Cooling air blown up between the double walls of a furnace's fixed half has to leave through its roof, which also closes the outer shell. From the bore's axis, with x toward the control column and y to the front, the side walls' inner faces are at y = ±238, with flanges in to y = ±212 at the parting plane x = 0 and at the column, x = 205; a fibre neck fills x = 0 to 110, y = ±100 up to the roof's top, under a cap that covers x up to 137, y = ±130 and takes M4 screws at x = 50 and 122, y = ±115. The air gaps lie beyond x = 152 and y = ±142, a mast's foot overhangs x = 153 to 205, y = ±74 only 1.5 mm above and must not be touched, and steel stays behind the parting plane; 60 a year, indoors.

The roof bears no mast, only the cap, so 2 mm DC01 sheet is enough. It is laser-cut, folded once, welded between the side walls and powder coated.

A notch of 110 x 202 mm, open toward the door, clears the fibre neck by 1 mm. It leaves the door-side edge as two free ends, so that edge is folded down 28 mm. The fold stiffens both ends and closes the top of the air gap toward the door, 1 mm behind the parting plane and 0.3 mm from the walls' flanges.

The air leaves through 42 slots of 30 x 4 mm, together 49 cm². Twenty-four lie in a row at x = 172, over the gap behind the lining. That row stops 8 mm short of the mast's foot on each side, since slots beneath it would have only 1.5 mm to blow into. The other 18 are over the front gap.

Four 5.4 mm holes take M4 clinch nuts for the cap, because the sheet is too thin for M4 threads.

CAD program (FreeCAD, mm):

```python
"""Chamber roof."""

import math

import FreeCAD as App
import Part
from FreeCAD import Vector

DEPTH = 480
HALF = DEPTH / 2
SHELL_W = 205
SHEET = 2
BEND_R = 2
CLINCH_HOLE = {4: 5.4, 5: 6.4, 6: 8.7}
Z = Vector(0, 0, 1)
BOTH = (-1, 1)
SEAM, RIM = 1, 28  # the shell stands back from the fibre's face; width of its flanges
NECK_X, NECK_Y = 110, 100
RETAINER_SCREWS = [(x, s * 115) for x in (50, 122) for s in BOTH]
END_VENT, END_VENT_X, END_VENT_PITCH = (30, 4), 172, 12  # cooling air rises between the two shells
ROOF_VENTS = [*[(END_VENT_X, s * END_VENT_PITCH * k) for s in BOTH for k in range(7, 19)],  # beside the mast, and over the front gap
              *[(x, END_VENT_PITCH * k) for x in (58, 96, 134) for k in range(13, 19)]]


def block(x0, x1, y0, y1, z0, z1):
    return Part.makeBox(x1 - x0, y1 - y0, z1 - z0, Vector(x0, y0, z0))


def slot(x, y, size, z0, z1):
    r = size[1] / 2
    a = size[0] / 2 - r
    outline = Part.Wire([
        Part.LineSegment(Vector(x - a, y - r, z0), Vector(x + a, y - r, z0)).toShape(),
        Part.Arc(Vector(x + a, y - r, z0), Vector(x + a + r, y, z0), Vector(x + a, y + r, z0)).toShape(),
        Part.LineSegment(Vector(x + a, y + r, z0), Vector(x - a, y + r, z0)).toShape(),
        Part.Arc(Vector(x - a, y + r, z0), Vector(x - a - r, y, z0), Vector(x - a, y - r, z0)).toShape(),
    ])
    return Part.Face(outline).extrude(Z * (z1 - z0))


def folded(t, r, start, end):
    """Sheet along the top and down the seam, bent to the inside radius r, from start to end along y."""
    def at(x, z):
        return Vector(x, start, z)

    outer = r + t
    cx, cz = SEAM + outer, -outer
    c = math.sqrt(0.5)
    section = Part.Wire([
        Part.LineSegment(at(SHELL_W, 0), at(cx, 0)).toShape(),
        Part.Arc(at(cx, 0), at(cx - outer * c, cz + outer * c), at(SEAM, cz)).toShape(),
        Part.LineSegment(at(SEAM, cz), at(SEAM, -RIM)).toShape(),
        Part.LineSegment(at(SEAM, -RIM), at(SEAM + t, -RIM)).toShape(),
        Part.LineSegment(at(SEAM + t, -RIM), at(SEAM + t, cz)).toShape(),
        Part.Arc(at(SEAM + t, cz), at(cx - r * c, cz + r * c), at(cx, -t)).toShape(),
        Part.LineSegment(at(cx, -t), at(SHELL_W, -t)).toShape(),
        Part.LineSegment(at(SHELL_W, -t), at(SHELL_W, 0)).toShape(),
    ])
    return Part.Face(section).extrude(Vector(0, end - start, 0))


def end_plate(vents):
    """Closes a shell between its walls; the outer face is z = 0, and a lip is folded in beside the liner's neck."""
    lip = HALF - RIM - 0.3
    plate = block(SEAM + SHEET, SHELL_W - SHEET, -HALF + SHEET, HALF - SHEET, -SHEET, 0)
    plate = plate.makeFillet(BEND_R, [e for e in plate.Edges if e.BoundBox.ZLength > SHEET / 2])
    plate = plate.cut(block(0, SEAM + 5, -lip - SHEET, lip + SHEET, -SHEET, 0))  # bend reliefs
    plate = plate.fuse(folded(SHEET, BEND_R, -lip, lip)).removeSplitter()
    plate = plate.cut(block(0, NECK_X + 1, -NECK_Y - 1, NECK_Y + 1, -RIM, 0))
    holes = [Part.makeCylinder(CLINCH_HOLE[4] / 2, SHEET, Vector(x, y, -SHEET)) for x, y in RETAINER_SCREWS]
    holes += [slot(x, y, END_VENT, -SHEET, SHEET) for x, y in vents]
    return plate.cut(holes).removeSplitter()


result = end_plate(ROOF_VENTS)
Part.show(result)
```
